Two of these blocks carry the hinge of a robot's tipping tray, 23 mm above a 4 mm deck. Each holds a 6001 bearing (12 x 28 x 8 mm), whose inner side lies 12 mm outboard of the tray arm's face. A 12 mm shoulder screw passes through it from outboard into the arm, and its 18 mm head locates the tray sideways. Measured outboard from that face, the deck has two 4 mm dowels at 3 mm, standing 6 mm proud, and two 5.5 mm holes at 15 mm; each pair is 22 mm apart across the hinge axis. A cover 8 mm above the deck and the side panel next to it leave an opening of 16 x 36 mm round the bearing, centred on the axis and 15 mm from that face, and the tray's underside swings 19 mm from the axis. The peak load is 570 N upward. The site is dry; the yearly need is 400.

The tray and the cover's opening leave little room, so the block is compact: 14 mm thick, with a round head of 17 mm radius. That leaves 2 mm under the tray through the whole swing and 3 mm of metal round the bearing. I mill it from 6061-T6 bar and powder coat it, with the seat, the threads, the dowel holes and the sole masked.

The bearing goes in from outboard and stops on a 4 mm lip with a 23 mm bore. The lip takes the thrust from the pin's head, and the two blocks together hold the tray sideways. The seat is bored to an N7 fit, so the outer ring can't creep.

Two M5 threads in the foot take screws from under the deck. There is no space beside them for dowels, so a toe, 10 mm long and 7 mm high, reaches inboard below the cover. It has one reamed hole and one slot, which set the block's angle and with it the line of both bearings.

CAD program (CadQuery, mm):

```python
"""Hinge block. The origin lies on the hinge axis in the block's inboard face, 8 mm outboard of the tray arm's face; z points outboard and y up.
HINGE_Z and DECK_Z are heights over the floor."""

import cadquery as cq

SIDES = (-1, 1)
PITCH = {3: 0.5, 4: 0.7, 5: 0.8, 6: 1, 8: 1.25, 10: 1.5}
DOWEL_D = 4
DOWEL_SLOT = 5  # the second dowel of a pair stands in a slot this long that points at the first
LEAD_IN = 0.5
HINGE_Z = 209
PLATE = 4
DECK_Z = 182
DECK_TOP = DECK_Z + PLATE
BLOCK_T = 14
BLOCK_R = 17
BLOCK_SCREWS = 22
BEARING = (12, 28, 8)  # 6001
BLOCK_LIP, BLOCK_BORE, BLOCK_THREAD = 4, 23, 7.5
BLOCK_SEAT = BEARING[1] - 0.02  # N7
BLOCK_TOE = (10, 7)  # (length, height); under the cover, with seats for two dowels


def pair(pitch):
    return [(s * pitch / 2, 0) for s in SIDES]


def tapped(body, plane, d, depth, places):
    """Blind tapped holes against the plane's normal at each place: the thread, and the core hole 2.5 pitches deeper."""
    return (
        body.copyWorkplane(cq.Workplane(plane))
        .pushPoints(places)
        .circle(d / 2)
        .cutBlind(-depth)
        .pushPoints(places)
        .circle((d - PITCH[d]) / 2)
        .cutBlind(-(depth + 2.5 * PITCH[d]))
    )


def dowel_seats(body, plane, places, depth):
    """A reamed hole and a slot for two dowels that come from below, each with its lead-in."""
    first, second = places
    return (
        body.copyWorkplane(cq.Workplane(plane))
        .pushPoints([first])
        .circle(DOWEL_D / 2)
        .cutBlind(depth)
        .pushPoints([first])
        .circle(DOWEL_D / 2 + LEAD_IN)
        .cutBlind(LEAD_IN, taper=45)
        .pushPoints([second])
        .slot2D(DOWEL_SLOT, DOWEL_D)
        .cutBlind(depth)
        .pushPoints([second])
        .slot2D(DOWEL_SLOT + 2 * LEAD_IN, DOWEL_D + 2 * LEAD_IN)
        .cutBlind(LEAD_IN, taper=45)
    )


BLOCK_FOOT = DECK_TOP - HINGE_Z
BLOCK_SOLE, TOE_DOWELS = cq.Plane((0, BLOCK_FOOT, -BLOCK_TOE[0] / 2), (1, 0, 0), (0, 1, 0)), pair(BLOCK_SCREWS)
SCREW_FACE = cq.Plane((0, BLOCK_FOOT, BLOCK_T / 2), (1, 0, 0), (0, -1, 0))

toe = (
    cq.Workplane("XY")
    .box(2 * BLOCK_R, BLOCK_TOE[1], BLOCK_TOE[0], centered=(True, False, False))
    .translate((0, BLOCK_FOOT, -BLOCK_TOE[0]))
)
block = (
    cq.Workplane("XY")
    .moveTo(-BLOCK_R, 0)
    .threePointArc((0, BLOCK_R), (BLOCK_R, 0))
    .lineTo(BLOCK_R, BLOCK_FOOT)
    .lineTo(-BLOCK_R, BLOCK_FOOT)
    .close()
    .extrude(BLOCK_T)
    .union(toe)
    .copyWorkplane(cq.Workplane("XY", origin=(0, 0, BLOCK_T)))
    .pushPoints([(0, 0)])
    .cskHole(BLOCK_SEAT, BLOCK_SEAT + 2 * LEAD_IN, 90, depth=BLOCK_T - BLOCK_LIP)
    .pushPoints([(0, 0)])
    .hole(BLOCK_BORE)
)
block = tapped(block, SCREW_FACE, 5, BLOCK_THREAD, pair(BLOCK_SCREWS))
block = dowel_seats(block, BLOCK_SOLE, TOE_DOWELS, BLOCK_TOE[1])

result = block
```
